This is the lower piece of a cart's steering tiller, 200 a year. All lengths are from its hinge axis. It turns between two plates 33 mm apart, on a 22 mm bearing sleeve, 32 long. At 113 mm it meets a stem of 32 × 32 × 3 steel tube, which must stand upright while this piece leans back 24°. Dowels stop its tail 28 mm past the axis. Two return springs push on a 10 mm peg 44 mm up. A fixed 8 mm proximity switch, 28 mm from the axis, must see steel in the middle of the 60° fold but not at either end. A 6 mm cable comes down inside the stem and leaves forward. The operator's push is 200 N, 0.68 m up.

Using the stem's own tube, 32 × 32 × 3 in S355, gives a joint with matching walls, a path for the cable and 0.5 mm of play to each plate. It is sawn and drilled, and the peg's holes are reamed.

The upper end is cut at 12°, half of the 24° bend, so both tubes meet on equal faces. The lower end is square and reaches 38 mm past the hinge, 10 beyond the dowels' contact.

Cross holes take the sleeve (22.2 mm) and the peg (9.97, a press fit). A 12 mm window through the tail, 28 mm from the hinge, faces the switch when the tiller is folded right down. So the switch sees nothing at rest, steel in the middle, and the window at the end. The window is 2 mm off centre.

The cable leaves by a 20 mm hole in the front wall, 62 mm up. That is the weakest section: 200 × 0.62 = 124 N m gives about 79 MPa. The hole's bare edge would chafe the cable, which flexes there at each fold, so a bought rubber grommet, for a 20 mm hole in a 3 mm wall, is pushed in before the cable. Its lips are at most 26 mm across, to fit inside the tube.

The model, in build123d:

```python
"""Tiller heel, drawn lying down: X runs up the piece from the hinge axis, Y along that axis, Z to the rear."""

import math
from build123d import *

TILLER = (32, 32, 3)
TILLER_RAKE = 24
TILLER_HEEL = 38
TILLER_KNEE = 113
TILLER_STOP = 28
DOWEL_HOLE = 9.97
TILLER_WIRE_AT = 62
TILLER_BOSS_D = 22
SPRING_PEG = 44
BRAKE_WINDOW = (12, 2)  # the window that uncovers the proximity switch when the tiller is right down: diameter, and offset along Z
Y = Vector(0, 1, 0)
Z = Vector(0, 0, 1)
ON = (Align.CENTER, Align.CENTER, Align.MIN)


def tan(angle):
    return math.tan(math.radians(angle))


def rod(d, at, way, long, mode=Mode.ADD):
    with Locations(Plane(at, z_dir=way)):
        Cylinder(d / 2, long, align=ON, mode=mode)


def drill(d, at, way, depth):
    rod(d, at, way, depth, Mode.SUBTRACT)


def cross_hole(d, at, way, through):
    drill(d, Vector(at) - way * through, way, 2 * through)


def tube_radius(section):
    return 1.5 * section[2] if section[2] > 2.5 else 5


def tube(section, x0, x1, start=0, end=0):
    """Hollow section along X, wide by high by wall; start and end are the angles of its cuts."""
    wide, high, wall = section
    with BuildSketch(Plane.YZ.offset(x0 - high)) as ring:
        RectangleRounded(wide, high, tube_radius(section))
        RectangleRounded(wide - 2 * wall, high - 2 * wall, tube_radius(section) - wall, mode=Mode.SUBTRACT)
    extrude(ring.sketch, x1 - x0 + 2 * high)
    split(bisect_by=Plane((x0, 0, 0), z_dir=(1, 0, -tan(start))))
    split(bisect_by=Plane((x1, 0, 0), z_dir=(-1, 0, tan(end))))


with BuildPart() as heel:
    tube(TILLER, -TILLER_HEEL, TILLER_KNEE, end=TILLER_RAKE / 2)
    cross_hole(TILLER_BOSS_D + 0.2, (0, 0, 0), Y, TILLER[0])
    cross_hole(DOWEL_HOLE, (SPRING_PEG, 0, 0), Y, TILLER[0])
    cross_hole(BRAKE_WINDOW[0], (-TILLER_STOP, 0, BRAKE_WINDOW[1]), Y, TILLER[0])
    drill(20, (TILLER_WIRE_AT, 0, -TILLER[1] / 2), Z, TILLER[2])  # the control cable leaves forward, through a rubber grommet

result = heel.part
```
